A 2 m camera drone keeps its battery and parachute under an opening in the top of its body, and this part closes it; 150 are needed a year. The opening is a long oval, 364 mm by 102 mm, in a skin 1.2 mm thick that falls 7 mm from the centreline to the opening's side and 10 mm toward its aft end. Measured aft from the opening's front end, two air wells are glued underneath: one starts at 109 mm, 27 mm wide, and narrows to 2.4 mm over 58 mm; the other is an oval 34 mm wide and 84 mm long, centred at 301 mm. A latch catch and a locating tongue are glued on as well. In an emergency an 8 N spring throws the part off, up and aft at 45°, so it must be light and must not jam, and rain should run off it.

The part has to lift away without catching, so it lies on top of the body skin and does not sit in the opening. It laps the edge by 7 mm all round and follows the skin with a gap of 0.3 mm, which also sheds rain outward at the sides and the aft end. The front edge is the weak spot: the drone stands with its nose 5.5° up, so rain on the skin ahead runs aft against this edge, and some can creep in under it. A drone left standing in rain needs a sheet over it.

The shape is a shallow dish without undercuts, which suits thermoforming over a single tool at 150 a year. ABS 1.2 mm thick gives about 50 g, or 0.5 N, against the spring's 8 N.

After forming, a router cuts the outline, 378 mm by 116 mm, and the two air openings to match the wells below. The inlet's corners have a radius of 1.1 mm, so a small cutter can go round them. The underside stays plain, and catch, tongue and wells are glued to it.

The part in CadQuery (millimetres):

```python
"""Top cover.

x runs across from the centreline, y aft, z up from the body's parting plane. The opening's front end lies at y = 191.
"""

import math
import cadquery as cq

HULL = [  # y, half width, top, bottom, fullness above, fullness below
    (120, 71, 63, 51, 2.1, 2.1), (200, 77, 65, 52, 2.6, 2.2), (280, 79, 65, 54, 2.9, 2.3), (360, 79, 65, 54, 2.9, 2.3),
    (440, 75, 62, 53, 2.9, 2.3), (520, 67, 58, 49, 2.7, 2.3), (600, 53, 49, 42, 2.4, 2.2), (690, 34, 34, 34, 2, 2)]
COVER = [(0, 184), (22, 185), (40, 189), (53, 200), (58, 224), (57, 290), (57, 370), (56, 445), (52, 500), (44, 538), (28, 557), (0, 562)]
NOSE_Y = 120
TAIL_Y = 690
STATION = 15
BODY_WALL = 1.2
COVER_GAP = 0.3
COVER_LIFT = BODY_WALL + COVER_GAP
INLET, OUTLET = (300, 358, 27), (492, 84, 34)  # front, apex, width; middle, length, width


def between(rows, at):
    """The row at a station, on curves through the given rows that never overshoot them."""
    rates = [[(v - u) / (b[0] - a[0]) for u, v in zip(a, b)] for a, b in zip(rows, rows[1:])]
    slopes = [rates[0], *([2 * p * q / (p + q) if p * q > 0 else 0 for p, q in zip(a, b)] for a, b in zip(rates, rates[1:])), rates[-1]]
    if not rows[0][0] <= at <= rows[-1][0]:
        k = -(at > rows[0][0])
        return [v + s * (at - rows[k][0]) for v, s in zip(rows[k], slopes[k])]
    k = max(i for i, row in enumerate(rows[:-1]) if row[0] <= at)
    h = rows[k + 1][0] - rows[k][0]
    t = (at - rows[k][0]) / h
    return [(1 + 2 * t) * (1 - t) ** 2 * a + t * (1 - t) ** 2 * h * p + t * t * (3 - 2 * t) * b + t * t * (t - 1) * h * q
            for a, b, p, q in zip(rows[k], rows[k + 1], slopes[k], slopes[k + 1])]


def steps(start, end, count):
    return [start + (end - start) * k / count for k in range(count + 1)]


def hull_point(side, y, angle):
    _, half, top, bottom, full_above, full_below = between(HULL, y)
    high, n = (top, full_above) if side > 0 else (bottom, full_below)
    c, s = math.cos(angle), math.sin(angle)
    reach = (abs(c) ** n + abs(s) ** n) ** (-1 / n)
    return cq.Vector(half * reach * c, y, side * high * reach * s)


def lifted(side, y, angle, lift):
    """The hull point moved off its surface by lift, staying in its section's plane."""
    along = hull_point(side, y + 0.1, angle) - hull_point(side, y - 0.1, angle)
    around = hull_point(side, y, angle + 0.001) - hull_point(side, y, angle - 0.001)
    normal = along.cross(around).normalized()
    flat = cq.Vector(normal.x, 0, normal.z)
    return hull_point(side, y, angle) + flat * (side * lift / flat.Length ** 2)


def spline(points):
    return cq.Edge.makeSpline(points, parameters=list(range(len(points))))


def hull_section(y, lift):
    """A section from its upper and lower curve, which meet on the parting plane."""
    upper, lower = [[lifted(side, y, angle, lift) for angle in steps(0, math.pi, 20)] for side in (1, -1)]
    for k in (0, -1):
        upper[k] = lower[k] = cq.Vector(upper[k].x, y, 0)
    return cq.Wire.assembleEdges([spline(upper), spline(lower)])


def hull_body(lift):
    """The hull, lift outside the inner face of the body skin. It runs on for one station past each end."""
    return cq.Solid.makeLoft([hull_section(y, lift) for y in range(NOSE_Y - STATION, TAIL_Y + 2 * STATION, STATION)])


def cover_outline():
    """The top cover seen from above."""
    ring = [cq.Vector(x, y, 0) for x, y in COVER + [(-x, y) for x, y in COVER[-2:0:-1]]]
    edge = cq.Edge.makeSpline(ring, periodic=True)
    points = [edge.positionAt(t) for t in steps(0, 1, 96)[:-1]]
    return [(p.x, p.y) for p in points]


cover = (
    cq.Workplane("XY")
    .spline(cover_outline(), periodic=True, makeWire=True)
    .extrude(90)
    .intersect(cq.Workplane(obj=hull_body(COVER_LIFT + BODY_WALL)))
    .cut(cq.Workplane(obj=hull_body(COVER_LIFT)))
)

inlet_profile = (
    cq.Sketch()
    .polygon([
        (-INLET[2] / 2, INLET[0]), (INLET[2] / 2, INLET[0]), (1.2, INLET[1]), (-1.2, INLET[1]),
        (-INLET[2] / 2, INLET[0]),
    ])
    .vertices()
    .fillet(1.1)
)
air_inlet = cq.Workplane("XY").placeSketch(inlet_profile).extrude(100)
air_outlet = cq.Workplane("XY").center(0, OUTLET[0]).ellipse(OUTLET[2] / 2, OUTLET[1] / 2).extrude(100)

result = cover.cut(air_inlet).cut(air_outlet)
```
